I need the driven pulley for an orbital shaker's belt drive. Take heights in mm from its underside, which rests on a counterweight.

It fits a crank collar 37.94 across that ends at z=20 and has a flat 18.2 from the axis. The pulley is lowered on from above and must pass its torque to that flat.

The motor pulley has a pitch diameter of 38 and stands 139 away. Between them runs a stretched 4 mm round belt, its middle at z=15.5. The motor should turn at about 1,180 rpm when the crank does 350. Its rated 20 W at 1,600 rpm is 0.12 N m, so the crank gets about 0.4 N m.

Two neighbouring counterweights swing to within 59 of the axis, with their tops at z=0. A moving plate passes overhead at z=23.

It runs indoors, under a cover. Plan on 1,000 a year.

The speeds ask for a ratio of 1,180 / 350 = 3.37, so the pitch diameter is 3.37 x 38 = 128 mm. That makes a wide, thin disc on a small hub. Turned from bar, most of the metal beside the hub would become chips, so I cast it in iron and turn it. Groove and bore are cut in one chucking, to run true with each other.

The disc is 131 mm across, which takes it over the neighbouring counterweights. It therefore sits at the top of the hub, 9 mm thick, with its underside 11 mm above them. The top, at 20 mm, stays 3 mm below the moving plate.

The groove is 5 mm wide and 3.5 mm deep with a round floor, on which the 4 mm belt rests.

The hub is 58 mm across, so its wall gives an M6 set screw 10 mm of thread. The screw lies below the disc, where a key can reach it. On the flat it passes about 0.4 N m / 18.2 mm = 22 N.

CAD program (build123d, mm):

```python
"""Large pulley."""

import math
from build123d import *

UP = (Align.CENTER, Align.CENTER, Align.MIN)
DOWN = (Align.CENTER, Align.CENTER, Align.MAX)


def polar(r, angle, x=0, y=0):
    return x + r * math.cos(math.radians(angle)), y + r * math.sin(math.radians(angle))


BELT_D = 4
LARGE_PITCH_D = 128
COLLAR_D = 38
HUB_D = 58
RIM_W = 9
GROOVE_R = 2.5
GROOVE_DEEP = 3.5
PULLEY_H = 20
PULLEY_SCREW_Z = 5.5


def radial(z, angle=0):
    """A plane through the z axis at height z that looks outward at the angle."""
    return Plane((0, 0, z), x_dir=(0, 0, 1), z_dir=(*polar(1, angle), 0))


pitch_d = LARGE_PITCH_D
hub_d = HUB_D
bore = COLLAR_D
screw = 6

floor = (pitch_d - BELT_D) / 2
with BuildPart() as wheel:
    Cylinder(hub_d / 2, PULLEY_H, align=UP)
    with Locations((0, 0, PULLEY_H)):
        Cylinder(floor + GROOVE_DEEP, RIM_W, align=DOWN)
    with BuildSketch(Plane.XZ), Locations((floor + 10, PULLEY_H - RIM_W / 2)):
        SlotOverall(20, 2 * GROOVE_R)
    revolve(axis=Axis.Z, mode=Mode.SUBTRACT)
    Hole(bore / 2)
    with BuildSketch(radial(PULLEY_SCREW_Z)):
        Circle(screw / 2)
    extrude(amount=hub_d, mode=Mode.SUBTRACT)

result = wheel.part
```
